Where a humanoid robot's plastic torso meets its steel frame, this part ties the two together: it is welded to two upright 25 mm square tubes whose axes stand 50 mm left and right of the middle, and the torso rests above it and is drawn down by an M5 screw from below at 97 mm on each side, with a washer of 20 mm. The formed torso may sit 2 mm off in any direction, cables for the head climb between the tubes, and the plastic body is lowered past this part through an oval of about 190 by 218 mm. A guest leaning on a shoulder can pull one screw upward with 75 N; 200 robots are built a year, each with one.

This part has to reach from the tubes to the two screws and forgive a torso that is never quite in place. A flat plate of 4 mm S235, laser cut, welds straight to the tubes. It is 82 x 214 mm with corners of radius 34, which fits the oval.

The screw holes are 11 mm, so an M5 can shift 3 mm each way, more than the 2 asked. The 20 mm washer still covers the hole then, by 1.5 mm.

Each tube passes through its own opening, 25.8 x 26.3 mm. The openings are set so that the tubes bear on their front edges, which places the plate fore and aft before welding. A jig has to set its height, and to centre it in its 0.65 mm of play to each side. The plate is threaded down over the tubes while their tops are still free. Between them a 56 mm square window lets the cables through.

From tube to screw is 34.5 mm, so 75 N gives 2.6 N m on a section of 219 mm³, or 12 MPa.

CAD program (CadQuery, mm):

```python
"""Waist plate."""

import cadquery as cq

PLATE = 4
TUBE = 25
TUBE_CORNER = 3
TORSO_SCREW_Y = 97
SPINE_Y = 50
WAIST_HOLE = 11


def rounded(width, length, radius, at=((0, 0),)):
    """Plates with rounded corners, standing on z = 0."""
    return (
        cq.Workplane("XY")
        .pushPoints(at)
        .box(width, length, PLATE, centered=(True, True, False))
        .edges("|Z")
        .fillet(radius)
    )


# the tubes bear on the front edges, at -x
tubes = rounded(TUBE + 0.8, TUBE + 1.3, TUBE_CORNER, [(0.4, -SPINE_Y), (0.4, SPINE_Y)])

plate = (
    rounded(82, 2 * TORSO_SCREW_Y + 20, 34)
    .cut(tubes)
    .cut(rounded(56, 56, 12))
    .faces(">Z")
    .workplane(origin=(0, 0, PLATE))
    .pushPoints([(0, -TORSO_SCREW_Y), (0, TORSO_SCREW_Y)])
    .hole(WAIST_HOLE)
)

result = plate
```
